This is the outer shell of a potted valve coil, and it carries magnetic flux from a ring at its foot to a cap at its top. Heights count from the valve's mounting face, which the warm coil should not touch. The ring is 16.8 mm across and lies from 2.5 to 7.26 mm; the cap has a 16.95 mm spigot from 29.5 to 31 mm and rests on the shell's rim there. In between sits a spool of 15.8 mm diameter, set in resin. Two thin leads come out to one side at 8.9 mm. The flux comes from a plunger of 6.9 mm diameter. Neighbouring valves stand at 24 mm centres, with air to pass between them; 4,000 shells are used a year.

Flux decides the material: 430 stainless, which also needs no paint. The shell is cut from 19.05 mm stock tube and bored to 17.05 mm, so the outside needs only polishing.

The 1 mm wall gives a section of π × 18.05 × 1 = 57 mm², against 37 mm² in a solid 6.9 mm plunger, so the shell is not the bottleneck. The bore leaves 0.05 mm a side round the cap's spigot and 0.125 mm round the ring. Both are small gaps for the flux, and room for bonding.

It runs from 0.3 to 31 mm: the gap at the foot keeps the shell's heat off the mounting face. At 24 mm centres, 4.95 mm of air remains between shells. One 3 mm hole, on one side only, lets the leads out together with a collar of resin that guards them from the edge.

CAD program (CadQuery, mm):

```python
"""Can. Its lower rim is at z = 0, which is SKIRT_GAP above the valve's mounting face."""

import cadquery as cq

CAN_D = 19.05
CAN_WALL = 1
CAN_H = 31
SKIRT_GAP = 0.3  # keeps the can's heat off the mounting face
OUTLET_D = 3
OUTLET_R = 10
LEAD_Z = 8.9
CAN_BORE = CAN_D - 2 * CAN_WALL

can = (
    cq.Workplane("XY")
    .circle(CAN_D / 2)
    .circle(CAN_BORE / 2)
    .extrude(CAN_H - SKIRT_GAP)
)

# lead outlet
outlet = (
    cq.Workplane("YZ", origin=(OUTLET_R, 0, LEAD_Z - SKIRT_GAP))
    .circle(OUTLET_D / 2)
    .extrude(-OUTLET_R)
)

result = can.cut(outlet)
```
